A 3D camera on a forklift's load backrest looks forward from inside a rectangular steel tube. The tube's rear end is open, and rain and dust would reach the camera's plug.

What the closing piece has to do:
- cover the end of a tube 101.6 mm wide and 76.2 mm high, with 3.175 mm walls and outer corners of about 6 mm;
- stay on for good, since the camera goes in from the front and its lead leaves through the tube's side;
- keep tight in rain and under shaking; it carries no load;
- leave no edge beyond the tube's outline on which a strap or sleeve could catch.

20 pieces a year.

Nobody needs to open this end, so a plate welded on is simpler and tighter than a screwed cover with a gasket. It is laser cut from 3.04 mm S355 sheet, close to the tube's own wall, so that both take the weld's heat alike.

The plate measures 98.6 × 73.2 mm, 1.5 mm inside the tube's outline all round. That leaves a narrow step on the tube's end for the weld bead, which then need not stand out beyond the tube, while the plate still rests on about 1.7 mm of the wall. Its 5 mm corners keep the step nearly even round the tube's corners. With no load to carry, it needs no ribs or bends. It is painted with the hood after welding.

CAD program (CadQuery, mm):

```python
"""Hood end."""

import cadquery as cq

T3 = 3.04
HOOD_X = (-155, 70)
HOOD_W = 101.6
HOOD_H = 76.2


def make_hood_end():
    return (
        cq.Workplane("YZ", origin=(HOOD_X[1], 0, 0))
        .rect(HOOD_W - 2 * 1.5, HOOD_H - 2 * 1.5)
        .extrude(T3)
        .edges("|X")
        .fillet(5)
    )


result = make_hood_end()
```
